An X-ray stand has a hollow steel column on a steel floor plate. This part joins the two. 200 are needed a year.

Datum: middle of the column's front face, x to the side, y to the rear.

- Column above: 300 mm wide (x ±150), 200 mm deep (y 0 to 200), front wall 10 mm, other walls 6 mm, weldable mild steel.
- Floor plate below: 12 mm thick, with M10 threads at x ±165 and y 15, 100 and 185. It ends at x = −180, and the part may not overhang it.
- The column must come off the plate with a hex key, from outside.
- Load: a forward tipping moment of 1.5 kN m; once, in an emergency, 50 kN straight down through the front wall.
- Indoors, mopped daily.

The part spreads the column's moment to six screws that a key reaches from outside. It is a flat plate of S235, laser-cut, because it is welded to a mild-steel column. Bare, it would rust under the mop, so it is painted with the column after welding.

It measures 356 × 220 mm, 28 mm beyond the column at each side and 10 mm at front and rear. At x = ±165 an M10 head, 16 mm across, leaves 7 mm to the column for the weld. The holes are 11 mm.

If the rear pair alone holds 1.5 kN m about the front edge, 195 mm away, each screw pulls 3.8 kN. That acts 15 mm from the wall. Over a strip 40 mm wide, 15 mm of thickness gives about 38 MPa, so the flange stays flat.

The 50 kN go straight through the plate under the front wall. The middle carries nothing, so a 250 × 150 mm opening takes out 4.4 kg and still leaves at least 15 mm of plate inside the walls.

CAD program (build123d, mm):

```python
"""Foot flange."""

import math
from build123d import *

RIGHT = (1, 0, 0)
FRONT = (0, 0, 1)
BACK = (0, 0, -1)
ADD = Mode.ADD
CUT = Mode.SUBTRACT
CLEAR = {3: 3.4, 4: 4.5, 5: 5.5, 6: 6.6, 8: 9, 10: 11, 12: 13.5}
COLUMN_W = 300
COLUMN_D = 200
FLANGE_W, FLANGE_D, FLANGE_T = 356, 220, 15
FLANGE_HOLES = [(x, y) for x in (-165, 165) for y in (15, 100, 185)]


def path(corners, closed=True):
    """Lines and tangent arcs through corners (x, y) or (x, y, radius)."""
    points, edges = [Vector(c[0], c[1]) for c in corners], []
    start = here = None
    for k, (corner, point) in enumerate(zip(corners, points)):
        radius = corner[2] if len(corner) > 2 else 0
        a, b = (point - points[k - 1]).normalized(), (points[(k + 1) % len(points)] - point).normalized()
        turn = math.atan2(a.cross(b).Z, a.dot(b))
        run = radius * abs(math.tan(turn / 2))
        if here is None:
            start = point - a * run
        elif (point - a * run - here).length > 1e-6:
            assert (point - a * run - here).dot(a) > 0, f"no room for the radius at {corner}"
            edges.append(Edge.make_line(here, point - a * run))
        if radius:
            edges.append(Edge.make_three_point_arc(point - a * run, point + (b - a).normalized() * (radius / math.cos(turn / 2) - radius), point + b * run))
        here = point + b * run
    return edges + ([Edge.make_line(here, start)] if closed and (here - start).length > 1e-6 else [])


def outline(corners):
    face = Face(Wire(path(corners)))
    return face if face.normal_at().Z > 0 else -face


def rectangle(x0, x1, y0, y1, r=0):
    return outline([(x0, y0, r), (x1, y0, r), (x1, y1, r), (x0, y1, r)])


def centred(size, r=0, x=0, y=0):
    return rectangle(x - size[0] / 2, x + size[0] / 2, y - size[1] / 2, y + size[1] / 2, r)


def on(points, z):
    return [(x, y, z) for x, y in points]


def at(point, way=FRONT, x_dir=None):
    """A place whose z points along way."""
    return Plane(point, x_dir=x_dir or (BACK if abs(way[0]) == 1 else RIGHT if way[0] == 0 else FRONT), z_dir=way).location


def slab(faces, z0, z1, mode=ADD, place=Location()):
    """Extrudes one sketch or several from z0 to z1."""
    faces = faces if isinstance(faces, list) else [faces]
    extrude([place * Pos(0, 0, min(z0, z1)) * f for f in faces], amount=abs(z1 - z0), dir=Plane(place).z_dir, mode=mode)


def holes(points, d, depth, way=FRONT, head=None, sink=0):
    """Drills in at the points, on a face that looks along way; head: a counterbore (diameter, depth); sink: a 90 degree countersink's diameter."""
    mouth = [(head[0] / 2, 0), (head[0] / 2, -head[1]), (d / 2, -head[1])] if head else [(sink / 2, 0), (d / 2, (d - sink) / 2)] if sink else [(d / 2, 0)]
    tool = Solid.revolve(Plane.XZ * outline([(0, 0), *mouth, (d / 2, -depth), (0, -depth)]), 360, Axis.Z)
    add([at(p, way) * tool for p in points], mode=CUT)


with BuildPart() as part:
    slab(centred((FLANGE_W, FLANGE_D), 6, 0, COLUMN_D / 2), 0, FLANGE_T)
    slab(centred((COLUMN_W - 50, COLUMN_D - 50), 20, 0, COLUMN_D / 2), 0, FLANGE_T, CUT)
    holes(on(FLANGE_HOLES, FLANGE_T), CLEAR[10], FLANGE_T)

result = part.part
```
